A round instrument case has a removable back cover, and the joint needs a seal against coolant splash and dust. The cover is flat at its edge and 56 mm in diameter.

Measured from the case's centre, the frame's rim offers a flat track from 26.8 to 28.1 mm radius. Four M2 screws sit at 23.5 mm radius, at 60°, 120°, 240° and 300°, on bosses 4.7 mm wide that join the rim. Round each screw a metal land, 3.4 mm in diameter, holds the cover 0.8 mm off the rim and bosses. The joint is opened only for repair. Quantity: 50,000 a year.

With only four small screws and a thin cover, the seal has to close under little force. Closed-cell foam does that; solid rubber would bow the cover between screws. The sheet is 1.2 mm thick, and the lands stop it at 0.8 mm, a squeeze of one third.

The outside matches the cover at 56 mm. Only the outer 1.2 mm lies on the rim's track, and a ring that narrow would stretch and tear in handling. It is therefore 3 mm wide, with the rest standing free inside the case.

At each screw the ring widens into a lobe with a 3.6 mm hole, which drops over the land and locates the gasket. At least 2.7 mm of foam surrounds each hole. The part is flat with one thickness, so a steel-rule die cuts it in one stroke.

The model, in CadQuery:

```python
"""Gasket. Between frame and back cover"""

from math import cos, radians, sin
import cadquery as cq

COVER_D = 56
COVER_SCREW_R, COVER_SCREW_ANGLES = 23.5, (60, 120, 240, 300)
GASKET_T, GASKET_WEB, GASKET_HOLE = 1.2, 3, 3.6
COVER_SCREWS = [(COVER_SCREW_R * cos(radians(a)), COVER_SCREW_R * sin(radians(a))) for a in COVER_SCREW_ANGLES]


def radial_slots(angles, width, length=8):
    """A lobe at each screw angle, running out past the ring."""
    slots = cq.Workplane("XY")
    for angle in angles:
        slot = (
            cq.Workplane("XY")
            .center(COVER_SCREW_R + length / 2, 0)
            .slot2D(length + width, width)
            .extrude(GASKET_T)
            .rotate((0, 0, 0), (0, 0, 1), angle)
        )
        slots = slots.add(slot)
    return slots.combine()


bosses = radial_slots(COVER_SCREW_ANGLES, GASKET_HOLE + 2 * GASKET_WEB)
opening = cq.Workplane("XY").circle(COVER_D / 2 - GASKET_WEB).extrude(GASKET_T).cut(bosses)
holes = cq.Workplane("XY").pushPoints(COVER_SCREWS).circle(GASKET_HOLE / 2).extrude(GASKET_T)

gasket = cq.Workplane("XY").circle(COVER_D / 2).extrude(GASKET_T).cut(opening).cut(holes)

result = gasket
```
